Datum: top of the robot's neck, on the motor's axis. Sizes are sideways, rearward, up.
- Lower half of the head, lowered over a motor that is already wired. 50,000 a year.
- Neck: two pilot holes for 2.2 mm tapping screws at ±15.4, 0.
- Motor: 20.1 mm across, 15.1 over its front and rear flats, top at 12 up. Leads rise at ±6.6, 11.2.
- A fuse disc, 7 mm across and 3 mm thick, stands against the motor's front flat, centred 3.6 sideways and 3.6 up. It must stay there.
- Upper head shell: 42.6 mm wide, from -14.5 to 17.6, joint at 8.3 up. Four pegs of 2.48 mm, 2.8 mm long, at ±16, -8 and ±16, 11. On each side, from -6 to 7.5, a pad stands 0.8 mm proud and reaches 3 mm up from the joint; the base carries its lower half, 3 mm down.
- Face plate on the front: two such pegs, 3 mm long, at ±12, 5.1 up.
- The head's cap is screwed down at 0, 11.6, where its screw boss ends 10.5 up, and clamps shell and motor.

The wired motor decides the floor. The opening follows the can with 0.2 mm of room, adds a slot on each side for the leads, and widens in front so that the fuse passes too. Once the base is down, a 3 mm high rib stands 0.1 mm before the fuse and keeps it on the can.

The base is an ABS tray with 1.4 mm walls. Two screws through the floor hold it to the neck. Four 5 mm pillars take the shell's pegs in six-sided sockets, 2.4 mm across flats, which grip round pegs without splitting. A fifth pillar rises past the joint to 10.2 mm, so the cap's one screw pulls on the base and clamps all that lies between. The cap's screw boss ends at 10.5 mm. A pillar drawn to that same height would, if moulded 0.1 mm too high, stop the cap before it presses on shell or motor. Ending lower leaves the screw 0.3 mm to draw up.

Two blocks behind the front wall give the face's pegs 3 mm of depth. Those holes lie across the mould's pull, so they need a side core, the only one here. Below, the side and rear edges are rounded to 3.6 mm.

CAD program (build123d, mm):

```python
"""Head base. Heights count from the wheel's axle: the neck's top, the brief's datum, is at z = 53.5."""

from math import atan2, degrees, hypot, radians, tan
from build123d import *

CUT = Mode.SUBTRACT
SIDES = (-1, 1)
WALL = 1.4
DRAFT = 1.0
LOW_DRAFT = 0.6  # tall walls, ribs and cores
LAND = 3.0  # a face as low as this needs no draft
PLAY = 0.2  # running and slip fits, on the diameter
GAP = 0.1  # between pieces that only pass or cover each other
LEAD = 0.3  # lead-in chamfers
PEG_D = 2.4
PILOT_D = 1.7
CLEAR_D = 2.4
BOSS_D = 5.0
RIB_T = 1.2
MOTOR_D = 20.1
MOTOR_FLATS = 15.1
MOTOR_TAG_X = 6.6
MOTOR_TAG_T = 0.4
FUSE_D, FUSE_T, FUSE_PITCH, FUSE_WIRE = 7.0, 3.0, 5.1, 0.5
FUSE_REACH = (MOTOR_FLATS + FUSE_T) / 2
FUSE_X = MOTOR_TAG_X - (MOTOR_TAG_T + FUSE_WIRE + FUSE_PITCH) / 2
NECK_TOP = 53.5
HEAD_SCREW_X = 15.4  # on the flat of the head's floor
HEAD_W = 42.6
HEAD_FRONT = -14.5
HEAD_REAR = 17.6
HEAD_JOINT = 61.8
HEAD_EDGE_R = 3.6
HEAD_REAR_R = 5.0
HEAD_PAD_Y, HEAD_PAD_H, HEAD_PAD_T = (-6.0, 7.5), 3.0, 0.8
HEAD_PEGS = [(i * 16.0, y) for y in (-8.0, 11.0) for i in SIDES]
HEAD_LEAD_X, HEAD_LEAD_Y = 6.6, 11.2
CAP_SCREW_Y = 11.6
CAP_SEAT_Z = 64.0  # where the cap's screw boss ends
CAP_DRAW = 0.3  # the pillar ends so far below that boss, so that the cap clamps shell and motor first
FACE_PEG_X, FACE_PEG_Z, FACE_PEG_L = 12.0, 58.6, 3.0


def disc(d, x=0.0, y=0.0):
    with BuildSketch() as sketch:
        with Locations((x, y)):
            Circle(d / 2)
    return sketch.sketch


def rect(x0, x1, y0, y1, r=0.0):
    with BuildSketch() as sketch:
        with Locations(((x0 + x1) / 2, (y0 + y1) / 2)):
            if r:
                RectangleRounded(abs(x1 - x0), abs(y1 - y0), r)
            else:
                Rectangle(abs(x1 - x0), abs(y1 - y0))
    return sketch.sketch


def pad(w, h, x=0.0, y=0.0, r=0.0):
    return rect(x - w / 2, x + w / 2, y - h / 2, y + h / 2, r)


def slot(a, b, w):
    """Round-ended, between the centres a and b."""
    dx, dy = b[0] - a[0], b[1] - a[1]
    with BuildSketch() as sketch:
        with Locations((a[0] + dx / 2, a[1] + dy / 2)):
            SlotCenterToCenter(hypot(dx, dy), w, rotation=degrees(atan2(dy, dx)))
    return sketch.sketch


def outline(*points):
    turning = sum(a[0] * b[1] - b[0] * a[1] for a, b in zip(points, points[1:] + points[:1]))
    with BuildSketch() as sketch:
        Polygon(*(points if turning > 0 else points[::-1]), align=None)
    return sketch.sketch


def can(grow):
    """Section of the 130 motor."""
    return disc(MOTOR_D + 2 * grow) & pad(2 * MOTOR_D, MOTOR_FLATS + 2 * grow)


def hexagon(flats, x=0.0, y=0.0):
    with BuildSketch() as sketch:
        with Locations((x, y)):
            RegularPolygon(flats / 2, 6, major_radius=False, rotation=30)
    return sketch.sketch


def tapered(sketch, z0, z1, angle=DRAFT):
    """The sketch drawn from z0 to z1, narrowing toward z1."""
    solids = extrude(Pos(0, 0, z0) * sketch, z1 - z0, dir=(0, 0, 1), mode=Mode.PRIVATE).solids()
    neutral = Plane((0, 0, z0), z_dir=(0, 0, z1 - z0))
    if angle:
        solids = [s.draft([f for f in s.faces() if abs(f.normal_at().Z) < 0.5], neutral, angle) for s in solids]
    return Part(solids)


def rise(sketch, z0, z1, angle=None, mode=Mode.ADD):
    """A wall, boss or pocket with its root or mouth at z0; it takes draft if it is higher than a land."""
    if angle is None:
        angle = 0 if abs(z1 - z0) <= LAND + 0.01 else DRAFT if abs(z1 - z0) < 8 else LOW_DRAFT
    add(tapered(sketch, z0, z1, angle), mode=mode)


def turned(*points, mode=Mode.ADD):
    """A profile of (radius, z) revolved about z."""
    add(revolve(Plane.XZ * outline(*points), Axis.Z, mode=Mode.PRIVATE), mode=mode)


def bore(d, z0, z1, lead=LEAD, straight=LAND):
    """A hole with a lead-in at its mouth z0; it is straight so far, and has draft beyond."""
    r, way, rest = d / 2, 1 if z1 > z0 else -1, abs(z1 - z0) - straight
    beyond = [(r, z0 + way * straight), (r - rest * tan(radians(DRAFT)), z1)] if rest > 0.5 else [(r, z1)]
    turned((0, z0), (r + lead, z0), (r, z0 + way * lead), *beyond, (0, z1), mode=CUT)


def socket(d, z0, z1):
    """Six-sided, so that a round peg crushes its flats and doesn't split it; the mouth z0 has a lead-in."""
    r, way = d / 2, 1 if z1 > z0 else -1
    rise(hexagon(d), z0, z1, 0, CUT)
    turned((0, z0), (r + LEAD, z0), (r - GAP, z0 + way * (LEAD + GAP)), (0, z0 + way * (LEAD + GAP)), mode=CUT)


def pilot(z0, z1):
    """For a tapping screw, from its mouth z0."""
    r, way = PILOT_D / 2 + 0.04, 1 if z1 > z0 else -1
    turned((0, z0), (r + LEAD, z0), (r, z0 + way * LEAD), (r - abs(z1 - z0) * tan(radians(LOW_DRAFT)), z1), (0, z1), mode=CUT)


def head_body(inset, z):
    """Half of the head, from its joint to z, rounded along the sides and the rear."""
    half = HEAD_W / 2 - inset
    with BuildSketch() as plan:
        add(rect(-half, half, HEAD_FRONT + inset, HEAD_REAR - inset))
        fillet(plan.vertices().group_by(Axis.Y)[-1], HEAD_REAR_R - inset)
    with BuildPart() as body:
        rise(plan.sketch, HEAD_JOINT, z, DRAFT)
        rim = body.faces().sort_by(Axis.Z)[-(z > HEAD_JOINT)].edges().sort_by(Axis.Y)[1:]
        fillet(rim, HEAD_EDGE_R - inset)
    return body.part


def head_pads(z):
    for i in SIDES:
        rise(rect(i * (HEAD_W - WALL) / 2, i * (HEAD_W / 2 + HEAD_PAD_T), *HEAD_PAD_Y), HEAD_JOINT, z, 3 * DRAFT)


floor = NECK_TOP + WALL
with BuildPart() as base:
    add(head_body(0, NECK_TOP))
    head_pads(HEAD_JOINT - HEAD_PAD_H)
    add(head_body(WALL, floor), mode=CUT)
    with Locations(*HEAD_PEGS):
        rise(disc(BOSS_D), floor, HEAD_JOINT)
        socket(PEG_D, HEAD_JOINT, HEAD_JOINT - LAND)
        rise(disc(PEG_D - PLAY), HEAD_JOINT - LAND, floor, mode=CUT)
    with Locations((0, CAP_SCREW_Y)):
        rise(disc(BOSS_D), floor, CAP_SEAT_Z - CAP_DRAW)
        pilot(CAP_SEAT_Z - CAP_DRAW, floor)
    leads = [slot((i * HEAD_LEAD_X, 0), (i * HEAD_LEAD_X, HEAD_LEAD_Y), CLEAR_D) for i in SIDES]
    fuse_y = -FUSE_REACH - FUSE_T / 2
    way_in = rect(FUSE_X - FUSE_D / 2 - LEAD, FUSE_X + FUSE_D / 2 + LEAD, fuse_y - GAP, 0)
    rise(can(PLAY) + leads + way_in, floor, NECK_TOP, mode=CUT)  # passes the wired motor and its fuse
    rib = rect(FUSE_X - RIB_T / 2, FUSE_X + RIB_T / 2, HEAD_FRONT + WALL / 2, fuse_y - GAP)
    rise(rib, floor, floor + LAND)  # keeps the fuse on the can
    with Locations(*[(i * HEAD_SCREW_X, 0) for i in SIDES]):
        bore(CLEAR_D, floor, NECK_TOP)
    for i in SIDES:  # for the face's pegs
        rise(Pos(i * FACE_PEG_X, HEAD_FRONT) * rect(-BOSS_D / 2, BOSS_D / 2, WALL - LEAD, FACE_PEG_L), floor, FACE_PEG_Z + BOSS_D / 2)
        extrude(Plane.XZ.offset(-HEAD_FRONT) * hexagon(PEG_D, i * FACE_PEG_X, FACE_PEG_Z), -FACE_PEG_L, mode=CUT)

result = base.part
```
